It keeps a pool cleaner's rubber valve in its seat, and is the handle by which the owner draws the valve out with finger and thumb.

Datum: the outer face of the valve's flange, z toward the hose, on the valve's axis.
- Valve: flange radius 21.5 mm; bore radius 16.3 mm, 12 mm deep, with a groove of radius 16.9 mm from 9.5 to 10.2 mm. Its outer sealing beads sit at 7 and 11 mm and need backing from inside.
- Throat: side walls at y = ±35 mm, opening outward by 0.7 degrees, with windows 10.6 mm wide from z −27 to −22.5 mm.
- Goes in and comes out from the −z side, without tools.
- A 10 mm ball must pass, in 110 L/min of gritty water.
- Suction draws it into its seat with up to 19 N.
- 30,000 a year, for chlorinated water.

Clips that are pinched again and again call for a springy plastic, so this is acetal, injection moulded in one piece.

A short tube of radius 16.3 mm fills the valve's bore for its full 12 mm and backs the sealing beads. A 0.6 mm bead on it snaps into the valve's groove, so the valve follows when the retainer is pulled. The bore is 28.6 mm, far more than the ball needs. A flange 2.5 mm thick covers the valve's flange.

Two clips, 10 mm wide and 2.4 mm thick, run down the throat's walls. Their barbs stand 0.8 mm into the windows. Over about 23 mm of free length, riding in strains them by 1.5 × 2.4 × 0.8 / 23² = 0.5 %, which acetal takes many times. Below the barbs the clips step inward and end in lipped tabs, so finger and thumb can pinch them free of the walls.

The model, in FreeCAD:

```python
"""Inlet retainer. Its tube backs the valve's sealing beads. Its two clips cover the windows in which they catch, and end in tabs for finger and thumb."""

import math
import FreeCAD as App
import Part
from FreeCAD import Vector

SEAT = 0.2
DRAFT = 0.7
SLOPE = math.tan(math.radians(DRAFT))
THROAT_WALL = 2.5
DUCT_WIDE = 35
WINDOW_S = -4.5
WINDOW_H = 4.5
HOUSING_S = 28
RETAINER_T, RETAINER_R, RETAINER_WALL, RETAINER_H, RETAINER_BEAD = 2.5, 16.3, 2, 12, 0.6
CLIP_W, CLIP_T, CLIP_BARB, TAB_L, TAB_IN, TAB_LIP = 10, 2.4, 0.8, 12, 9, 3
VALVE_FLANGE_R = 21.5
VALVE_FLANGE_T = 3
FLOOR_S = HOUSING_S - THROAT_WALL
VALVE_S = FLOOR_S - VALVE_FLANGE_T


def section(points, x, inset):
    """Closed wire at x through the counterclockwise (y, z) points, with its sides moved in by inset."""
    pts = [Vector(x, y, z) for y, z in points]
    corners = []
    for i, p in enumerate(pts):
        before = Vector(1, 0, 0).cross(p - pts[i - 1]).normalize()
        after = Vector(1, 0, 0).cross(pts[(i + 1) % len(pts)] - p).normalize()
        corners.append(p + (before + after) * (inset / (1 + before.dot(after))))
    return Part.makePolygon(corners + corners[:1])


r, bore_r, back = RETAINER_R, RETAINER_R - RETAINER_WALL, DUCT_WIDE - SEAT
wall, catch = DUCT_WIDE + SLOPE * (FLOOR_S - WINDOW_S), WINDOW_S + 0.2 - VALVE_S
barb, knee, end = wall + CLIP_BARB, catch - 1.5, catch - TAB_L

profile = [(r, 0.3 - RETAINER_T), (back - CLIP_T - 1.5, 0.3 - RETAINER_T), (back - CLIP_T, -RETAINER_T - 1.2), (wall - SEAT - CLIP_T, knee + 1),
           (back - TAB_IN - CLIP_T, knee - 4), (back - TAB_IN - CLIP_T, end), (back - TAB_IN + TAB_LIP, end), (back - TAB_IN + TAB_LIP, end + 1.8),
           (back - TAB_IN, end + 1.8), (back - TAB_IN, knee - 5.2), (wall - SEAT, knee), (wall - SEAT, catch), (barb, catch), (barb, catch + 0.8),
           (wall - SEAT, catch + WINDOW_H - 0.4), (back, -1.5), (back - 1.2, -0.1), (r, -0.1)]
clip = Part.makeLoft([section(profile, x, abs(x) * SLOPE) for x in (-CLIP_W / 2, 0, CLIP_W / 2)], True, True)

profile = [(r, -RETAINER_T - 0.3), (VALVE_FLANGE_R, -RETAINER_T), (VALVE_FLANGE_R, -0.2), (r, 0), (r, RETAINER_H - 2.5),
           (r + RETAINER_BEAD, RETAINER_H - 2.4), (r - 0.4, RETAINER_H),
           (bore_r, RETAINER_H), (bore_r + 0.15, 1), (bore_r + 0.7, -1.3)]
wire = Part.makePolygon([Vector(x, 0, z) for x, z in profile + profile[:1]])
tube = Part.Face(wire).revolve(Vector(0, 0, 0), Vector(0, 0, 1), 360)

retainer = tube.multiFuse([clip, clip.mirror(Vector(0, 0, 0), Vector(0, 1, 0))])

result = retainer
Part.show(result)
```
